Each motor brush in a 110 V machine-tool drive is kept in place by a screwed cap, which a user takes out with an ordinary screwdriver to change the brush. The cap is the only thing between a finger and live brass.

Datum: the outer face of the brush holder.
- Holder: plastic, threaded M11 × 1 for 7.5 mm inward.
- Brush unit: a flat round brass end, 8.8 mm across and 0.6 mm thick, lies at the bottom of that thread. The cap presses on it against a light spring.
- The cap shouldn't stand out of the holder.

It gets warm, and coolant may splash it. Two per machine, so 10,000 a year.

The cap must insulate, stay firm when warm and resist fire beside a sparking brush, so I use flame-retardant PBT with glass. It is injection-moulded with its thread.

From the holder's face to the brass end there is 7.5 − 0.6 = 6.9 mm. A cap 6.5 mm long stays 0.4 mm below the face and is threaded M11 over its whole length.

The inner end has a hollow, 6 mm across and 3 mm deep, which keeps the moulding from being one thick lump. The ring around it still presses on the outer part of the 8.8 mm brass end.

Across the outside runs a screwdriver slot, 8.5 mm long, 1.5 mm wide and 1.6 mm deep. It stops short of the thread's edge. Between slot and hollow 1.9 mm of solid plastic remains as insulation.

The part in FreeCAD (millimetres):

```python
"""Brush cap. z = 0 on its inner end, 6.9 mm inside the holder's outer face; z points outward."""

from math import radians, tan

import FreeCAD as App
import Part
from FreeCAD import Vector

DRAFT = 1
CAP_THREAD = 11
CAP_SLOT, CAP_SLOT_ANGLE = (8.5, 1.5, 1.6), 55


def drafted(d, start, end, angle=DRAFT):
    """A round boss or core, d across at z = start, that narrows toward z = end."""
    height = abs(end - start)
    return Part.makeCone(d / 2, d / 2 - height * tan(radians(angle)), height,
                         Vector(0, 0, start), Vector(0, 0, end - start))


cap = Part.makeCylinder(CAP_THREAD / 2, 6.5)
cap = cap.cut(drafted(6, 0, 3, 3))

length, width, depth = CAP_SLOT
slot = Part.makeBox(length, width, depth, Vector(-length / 2, -width / 2, 6.5 - depth))
cap = cap.cut(slot.rotated(Vector(0, 0, 0), Vector(0, 0, 1), CAP_SLOT_ANGLE))

result = cap
Part.show(result)
```
